We need a lid for the electronics bay of a spraying drone that is also the battery shelf. All positions are from its centre. It closes a 222 mm round opening and lies on a foam ring that reaches 230 mm. Six M3 posts stand at radius 119 mm, every 60° from +x. Connectors leave it a clear radius of 140 mm.

Two packs, each 195 x 75 x 65 mm and 1.5 kg, lie side by side with their length along y. Two straps, 25 x 1.5 mm, go round each pack and under the lid at y = ±48; they pass the lid at x = 0 and at x = 83 or -83. Shallow pans glued underneath keep spray out at the straps. Each pan's recess is 172 mm long in x, 29 mm wide at its ends and 41.7 mm at its middle.

Allow 40 N on the lid. We build 300 a year, and crews remove it in the field.

A plain disc covers this, because 40 N spread over two packs is a light load for a sheet held at six points. I rout it from 2 mm phenolic laminate and drill six 3.3 mm holes for the M3 screws.

The disc is 250 mm across. The screws have to sit outside the foam ring, and this leaves 4.3 mm of laminate beyond their holes while staying well inside the 140 mm radius.

Each strap comes up through an outer slot of 28 x 2.5 mm, which gives 25 x 1.5 mm webbing room to be threaded. At x = 0 the straps of both packs share one slot. Together they are 3 mm thick, so it is 4 mm wide; it is 38 mm long. All six slots lie within the recesses of the pans, so no slot is left open to the bay.

The model, in build123d:

```python
"""Hatch."""

import math
from build123d import *

ARM_ANGLES = range(0, 360, 60)
CLEARANCE = {2.5: 2.8, 3: 3.3, 4: 4.3}
PLATE = 2
HATCH_D = 250
HATCH_POST_R = 119
STRAP_Y = 48
STRAP_X = 83
OUTER_SLOT, MIDDLE_SLOT = (28, 2.5), (38, 4)
UP = (0, 0, 1)
STANDING = (Align.CENTER, Align.CENTER, Align.MIN)


def polar(r, angle, across=0):
    c, s = math.cos(math.radians(angle)), math.sin(math.radians(angle))
    return r * c - across * s, r * s + across * c


def level(points, z):
    return [(x, y, z) for x, y in points]


def drill(places, along, d, depth):
    with Locations(*[Plane(at, z_dir=along) for at in places]):
        Cylinder(d / 2, depth, align=STANDING, mode=Mode.SUBTRACT)


HATCH_POSTS = [polar(HATCH_POST_R, a) for a in ARM_ANGLES]

with BuildPart() as hatch:
    with BuildSketch():
        Circle(HATCH_D / 2)
        with GridLocations(2 * STRAP_X, 2 * STRAP_Y, 2, 2):
            SlotOverall(*OUTER_SLOT, rotation=90, mode=Mode.SUBTRACT)
        with GridLocations(0, 2 * STRAP_Y, 1, 2):
            SlotOverall(*MIDDLE_SLOT, rotation=90, mode=Mode.SUBTRACT)
    extrude(amount=PLATE)
    drill(level(HATCH_POSTS, 0), UP, CLEARANCE[3], PLATE)

result = hatch.part
```
